Design the holder for a drone's battery, changed by hand from astern. Datum: on its underside, below the drone's centre, y forward, mm.
- Top face at z 62.5, M3 screws from above at (±38.4,−44), (±38.4,30). Other M3 screws reach below that face: heads to z 62.35 at (±41.4,±57.6), ends to z 61 at (±21,69).
- Battery: 0.94 kg, from y −87 to 65; body ±34.2 wide, z 8 to 62; side tongues to ±38.3, z 21.6 (17.1 outside) to 48.1. A 4 mm key at x 30 hangs to z 2.3. Rear recess for a catch 20 wide, 2 high; front slot 4.3 wide, 3.8 deep, z 18 to 44.
- Ejector at x 30, z 4.2: 5.1 mm head, 3.8 mm rod, 24 stroke; 5.2 mm spring, 32 N, against a 3 mm cross pin at y 62.
- Contact plug, 30×6, hangs from above at y 66 to 72, down to z 53, blades to y 58.
- Payload below: four M3, 40 square, centred (0,−15), 25 N.
- Landing shocks of 5 g; 150 a year.

Rails, latch, ejector tunnel and screw bosses in one piece are full of undercuts, so I print it in PA12.

The battery rests on two runners at z 8, and its tongues run between rails on the side walls, which are 1.8 mm thick at their ends but only 0.9 mm beside the hollows of the cheeks. The mouth flares over 8.5 mm, because nobody aims a battery exactly. A slot for the key on one side only refuses it end for end.

The latch is a leaf 20 mm wide and 1.8 mm thick. Pressing it down 2 mm strains the nylon by about 1%. The floor lies 4.1 mm below and stops a finger that presses too far. The catch's face leans 6°, so the spring's push runs through the leaf's root and can't bend it open.

The ejector runs in a 5.6 mm bore with a 4 mm lip that ends its stroke. Payload inserts sit in 9 mm bosses. A small wedge on the end wall centres the battery's nose. Hollow cheeks with walls of about 1.5 mm bulge from both sides.

CAD program (build123d, mm):

```python
"""Bay."""

from math import cos, radians, sin, tan
from build123d import *

ARM_ANGLES = (45, 135, 225, 315)
PRINT_GAP = 0.3
LEAD_IN = 0.4
INSERT_D = 4
INSERT_HOLE = 6
BOSS_D = 8
CLINCH_ROOM = 7
CLAMP_RS = (70, 100)
CLAMP_PITCH = 23
PIN_D = 3
LEG_ANGLES = (50, 130, 230, 310)
BAY_HALF, BAY_H, BAY_WALL, BAY_MOUTH = 40.4, 62.5, 1.8, -96
BAY_END = 66
RAIL_HALF, RAIL_LOW, RAIL_HOOK, RAIL_HIGH, RUNNER_H, FUNNEL_L = 34.5, 16.5, 21, 48.4, 8, 8.5
RUNNER_X, PAYLOAD_Y, PAYLOAD_PITCH = 24, -15, 40
CHEEK = [(-95, 0.6), (-88, 7), (-75, 15), (-55, 21.5), (-30, 24), (0, 23.5), (30, 18.5), (55, 8), (67, 0.6)]
CHEEK_SHAPE, CHEEK_WALL = [(0, 0.3), (0.68, 7), (1, 24), (0.8, 42), (0.4, 55), (0, 62.2)], 1.4
BAY_SCREWS = [(x, y) for y in (-44, 30) for x in (-38.4, 38.4)]
LATCH_W = 20
LATCH_ROOT = -66
LATCH_TIP = -95
LATCH_SLIT = 0.8
LATCH_CATCH = 2
LATCH_HOOK = 6
CASE_L = 152
CASE_WALL = 1.2
OVERTRAVEL = 1
WEDGE_W = 4
WEDGE_L = 3.5
WEDGE_H = 24
CELL_D = 21.6
CELL_PITCH = 21.7
CELL_WRAP = 0.2
BLADE_Z = 57
PLUG_W = 30
PLUG_T = 6
PLUG_EAR = 21
EJECTOR_X, EJECTOR_Z, EJECTOR_BORE, EJECTOR_ROD, EJECTOR_HEAD, EJECTOR_LIP, EJECTOR_STROKE = 30, 4.2, 5.6, 3.8, 4, 4, 24
SPRING_FITTED = 45
SPRING_PIN_L = 16
KEY_W, KEY_PLAY = 4, 0.5
CASE_FRONT = BAY_END - OVERTRAVEL
CASE_BACK = CASE_FRONT - CASE_L
LATCH_Z = RUNNER_H - PRINT_GAP - BAY_WALL
CELLS_Z = RUNNER_H + CASE_WALL
CELLS_H = CELL_PITCH + CELL_D + 2 * CELL_WRAP
WEDGE_Z = CELLS_Z + CELLS_H / 2
PLUG_SCREWS = [(x, BAY_END + PLUG_T / 2) for x in (-PLUG_EAR, PLUG_EAR)]
SPRING_SEAT = BAY_END - 5.5
SPRING_END = SPRING_SEAT - SPRING_FITTED
EJECTOR_STOP = SPRING_END - EJECTOR_HEAD - EJECTOR_STROKE
LOW = (Align.CENTER, Align.CENTER, Align.MIN)
HIGH = (Align.CENTER, Align.CENTER, Align.MAX)


def turned(angle, along, across=0):
    """A place in plan, given along and across a ray from the centre."""
    a = radians(angle)
    return along * cos(a) - across * sin(a), along * sin(a) + across * cos(a)


def square(pitch, y=0):
    return [(i * pitch / 2, y + j * pitch / 2) for j in (-1, 1) for i in (-1, 1)]


def front_plane(y):
    """Sketches here have the piece's x and z; they extrude toward -y."""
    return Plane.XZ.offset(-y)


LEG_SIDES = [1 if leg > arm else -1 for leg, arm in zip(LEG_ANGLES, ARM_ANGLES)]
CLAMP_SEATS = [(a, r, side * way) for a, side in zip(ARM_ANGLES, LEG_SIDES) for r, way in zip(CLAMP_RS, (-1, 1))]
CLAMP_BOLTS = [turned(a, r, slit * CLAMP_PITCH / 2) for a, r, slit in CLAMP_SEATS]
CLAMP_SCREWS = [turned(a, r, -slit * CLAMP_PITCH / 2) for a, r, slit in CLAMP_SEATS]
PAYLOAD_SCREWS = square(PAYLOAD_PITCH, PAYLOAD_Y)


def cheek(inset):
    """The starboard bulge of the bay, or the room in it."""
    root = BAY_HALF - BAY_WALL / 2
    with BuildPart() as bulge:
        for y, out in CHEEK[1:-1] if inset else CHEEK:
            with BuildSketch(front_plane(y)):
                with BuildLine():
                    rim = [(root + share * (out - inset * (1.6 if out < 10 else 1.1)), z + inset * (1 - 2 * z / BAY_H) * 1.3) for share, z in CHEEK_SHAPE]
                    Spline(*rim)
                    Line(rim[-1], rim[0])
                make_face()
        loft()
    return bulge.part


def latch_face(height):
    """A point of the face on which the battery bears. It leans, so that the ejector's push runs through the leaf's root and can't bend it open."""
    return CASE_BACK + (height - RUNNER_H) * tan(radians(LATCH_HOOK)), height


inner, throat = BAY_HALF - BAY_WALL, BAY_MOUTH + FUNNEL_L
outer_cheek, cheek_room = cheek(0), cheek(CHEEK_WALL)
with BuildPart() as bay:
    with Locations((0, (BAY_MOUTH + BAY_END + BAY_WALL) / 2)):
        Box(2 * BAY_HALF, BAY_END + BAY_WALL - BAY_MOUTH, BAY_H, align=LOW)
    add([outer_cheek, outer_cheek.mirror(Plane.YZ)])
    add([cheek_room, cheek_room.mirror(Plane.YZ)], mode=Mode.SUBTRACT)
    with Locations((0, (BAY_MOUTH + BAY_END) / 2, BAY_WALL)):
        Box(2 * inner, BAY_END - BAY_MOUTH, BAY_H, align=LOW, mode=Mode.SUBTRACT)
    with BuildSketch(Plane.YZ):
        with Locations((-18, (RAIL_HOOK + RAIL_HIGH) / 2)):
            RectangleRounded(116, RAIL_HIGH - RAIL_HOOK - 4, 6)
    extrude(amount=BAY_HALF, both=True, mode=Mode.SUBTRACT)
    # Rails and runners
    with BuildSketch(front_plane(BAY_END)):
        Polygon((RAIL_HALF, RAIL_HOOK - 2.5), (inner, RAIL_LOW - 2.5), (inner, RAIL_LOW), (RAIL_HALF, RAIL_HOOK), align=None)
        with Locations((RAIL_HALF, RAIL_HIGH)):
            Rectangle(inner - RAIL_HALF, BAY_WALL, align=Align.MIN)
        with Locations((RUNNER_X, BAY_WALL)):
            Rectangle(BAY_WALL, RUNNER_H - BAY_WALL, align=Align.MIN)
        mirror(about=Plane.YZ)
    extrude(amount=BAY_END - throat)
    # Funnel at the mouth: a ramp in the floor, and one ahead of each rail
    with BuildSketch(Plane.YZ):
        Polygon((BAY_MOUTH, BAY_WALL), (throat + 1, BAY_WALL), (throat + 1, RUNNER_H - 0.2), (throat, RUNNER_H - 0.2), align=None)
    extrude(amount=inner, both=True)
    with BuildPart():
        with BuildSketch(front_plane(throat + 1)):
            Polygon((RAIL_HALF, BAY_WALL), (inner, BAY_WALL), (inner, RAIL_LOW), (RAIL_HALF, RAIL_HOOK), align=None)
            Polygon((RAIL_HALF, RAIL_HIGH), (inner, RAIL_HIGH), (inner, BAY_H), (RAIL_HALF, BAY_H), align=None)
            mirror(about=Plane.YZ)
        extrude(amount=FUNNEL_L + 1)
        with BuildSketch():
            Polygon((-inner, BAY_MOUTH), (inner, BAY_MOUTH), (RAIL_HALF, throat), (-RAIL_HALF, throat), align=None)
        extrude(amount=BAY_H, mode=Mode.SUBTRACT)
    # The upper slots flare toward the mouth
    with BuildSketch(Plane.YZ):
        Polygon((BAY_MOUTH, RAIL_HIGH), (throat, RAIL_HIGH), (BAY_MOUTH, RAIL_HIGH + 2), align=None)
    extrude(amount=inner, both=True, mode=Mode.SUBTRACT)
    # Latch: a leaf just under the battery; the floor stops a finger that presses too far
    leaf_top, barb_top = LATCH_Z + BAY_WALL, RUNNER_H + LATCH_CATCH
    with Locations((0, throat, BAY_WALL)):
        Box(LATCH_W + 2 * LATCH_SLIT, 2 * FUNNEL_L, RUNNER_H, align=LOW, mode=Mode.SUBTRACT)
    with BuildSketch(Plane.YZ):
        Polygon((LATCH_TIP, LATCH_Z), (LATCH_ROOT, LATCH_Z), (LATCH_ROOT, leaf_top), latch_face(leaf_top), latch_face(barb_top), (CASE_BACK - 1.5, barb_top), (LATCH_TIP, LATCH_Z + 1.2), align=None)
    extrude(amount=LATCH_W / 2, both=True)
    with Locations((0, LATCH_ROOT, BAY_WALL)):
        Box(2 * RUNNER_X, 2 * BAY_WALL, leaf_top - BAY_WALL, align=(Align.CENTER, Align.MIN, Align.MIN))
    # Slot for the battery's key, on one side only
    with Locations((EJECTOR_X, throat, BAY_WALL)):
        Box(KEY_W + 2 * KEY_PLAY, 2 * FUNNEL_L, RUNNER_H, align=LOW, mode=Mode.SUBTRACT)
    # Tunnel of the ejector, in line with the key; a cross pin shuts it behind the spring
    with Locations((RUNNER_X, BAY_END, BAY_WALL)):
        Box(2 * (EJECTOR_X - RUNNER_X) - BAY_WALL, BAY_END - EJECTOR_STOP + EJECTOR_LIP, RUNNER_H - BAY_WALL, align=(Align.MIN, Align.MAX, Align.MIN))
        Box(inner - RUNNER_X, BOSS_D, RUNNER_H - BAY_WALL, align=(Align.MIN, Align.MAX, Align.MIN))
    with Locations(Pos(EJECTOR_X, BAY_END + BAY_WALL, EJECTOR_Z) * Rot(-90, 0, 0)):
        CounterBoreHole(EJECTOR_ROD / 2 + PRINT_GAP, EJECTOR_BORE / 2, BAY_END + BAY_WALL - EJECTOR_STOP, BAY_END + BAY_WALL - EJECTOR_STOP + EJECTOR_LIP)
        Cone(EJECTOR_BORE / 2, EJECTOR_BORE / 2 + LEAD_IN, LEAD_IN, align=HIGH, mode=Mode.SUBTRACT)
    with Locations(Pos(BAY_HALF - SPRING_PIN_L, SPRING_SEAT + PIN_D / 2, EJECTOR_Z) * Rot(0, 90, 0)):
        Cylinder(PIN_D / 2, 2 * SPRING_PIN_L, align=LOW, mode=Mode.SUBTRACT)
    # Hard points for a payload under the floor, screw bosses and reliefs
    with Locations(PAYLOAD_SCREWS):
        Cylinder(BOSS_D / 2 + 0.5, RUNNER_H - PRINT_GAP, align=LOW)
        Cylinder(INSERT_D / 2, INSERT_HOLE, align=LOW, mode=Mode.SUBTRACT)
    with Locations([(x, y, BAY_H) for x, y in BAY_SCREWS]):
        Cylinder(BOSS_D / 2 - 0.1, BAY_H - RAIL_HIGH - BAY_WALL / 2, align=HIGH)
        Hole(INSERT_D / 2, INSERT_HOLE)
    with Locations([(x, y, BAY_H) for x, y in CLAMP_BOLTS + CLAMP_SCREWS + PLUG_SCREWS]):
        Hole(CLINCH_ROOM / 2, 2.5)
    with Locations((0, BAY_END, BLADE_Z - 5)):
        Box(PLUG_W + 1.5, 3 * BAY_WALL, BAY_H, align=LOW, mode=Mode.SUBTRACT)
    # Vents in the end wall, and between them the wedge that centres the battery's nose
    with BuildSketch(front_plane(BAY_END)):
        with Locations([(s * 18, WEDGE_Z) for s in (-1, 1)]), GridLocations(8, 0, 3, 1):
            SlotOverall(30, 3, rotation=90)
    extrude(amount=-BAY_WALL, mode=Mode.SUBTRACT)
    with BuildPart() as wedge:
        with Locations((0, BAY_END, WEDGE_Z)):
            Box(WEDGE_W, WEDGE_L, WEDGE_H, align=(Align.CENTER, Align.MAX, Align.CENTER))
        chamfer(wedge.edges().group_by(Axis.Y)[0], 1)

result = bay.part
```
